- Ends the inward travel of a sliding labware platform, and holds it there by a magnet.
- Datum: deck top z = 0, platform's middle x = 0, and its rear face when home y = 0, rearward positive.
- The platform is 12 mm thick, with its underside at z = 28. It leaves forward by 270 mm.
- A magnet, 10 mm in diameter and 3 thick, sits in its rear face at x = 0, z = 34. This part carries an equal one opposite. The magnets must not strike each other.
- A sheet fixed to the platform's rear face covers x = -201 to -71; stay clear of it.
- The operator may push with 30 N against the stop.
- The deck is an 8 mm aluminium plate.
- Wiped with 70% ethanol. 300 a year.

A plain block is the simplest stiff stop. It is sawn from 40 x 16 mm aluminium bar, 43 mm high, so it backs the full thickness of the platform's edge and ends 3 mm above it.

The magnet sits in a 10.1 mm pocket at z = 34, opposite its partner. The pocket is 3.3 mm deep for a 3 mm magnet, which is glued just below the face. Metal then meets metal, and the brittle magnets take no blow.

Two M4 screws run down through the full height into the deck. They stand at x = ±13, which leaves 5.7 mm between each hole and the pocket. A push of 30 N at that height tries to tip the block over its rear edge, 8 mm behind the screws: 30 x 34 / 8 = 128 N, or 64 N for each, which M4 holds easily.

CAD program (build123d, mm):

```python
"""Catch block."""

from build123d import *

RAIL_H15 = 28
TABLE = (-208, 208, 92, 500)
TABLE_T = 12
UP = (0, 0, 1)
FRONT = (0, -1, 0)
CUT, ORIGIN = Mode.SUBTRACT, [(0, 0)]


def on_z(z, points, at=(0, 0)):
    return [(a + at[0], b + at[1], z) for a, b in points]


def facing(point, way, x_dir=None):
    return Plane(origin=point, x_dir=x_dir, z_dir=way).location


def block(x0, x1, y0, y1, z0, z1, mode=Mode.ADD):
    with Locations(((x0 + x1) / 2, (y0 + y1) / 2, (z0 + z1) / 2)):
        Box(abs(x1 - x0), abs(y1 - y0), abs(z1 - z0), mode=mode)


def drill(points, out, d, depth, mode=CUT):
    with Locations(*[facing(p, out) for p in points]):
        Cylinder(d / 2, depth, align=(Align.CENTER, Align.CENTER, Align.MAX), mode=mode)


def boss(d, z0, z1, points=ORIGIN, mode=Mode.ADD):
    drill(on_z(z1, points), UP, d, z1 - z0, mode)


def bore(d, z0, z1, points=ORIGIN):
    boss(d, z0, z1, points, CUT)


CATCH_SCREWS = [(x, TABLE[3] + 8) for x in (-13, 13)]

with BuildPart() as p:
    block(-20, 20, 0, 16, 0, 43)
    bore(4.5, 0, 43, [(x, y - TABLE[3]) for x, y in CATCH_SCREWS])
    drill([(0, 0, RAIL_H15 + TABLE_T / 2)], FRONT, 10.1, 3.3)

result = p.part
```
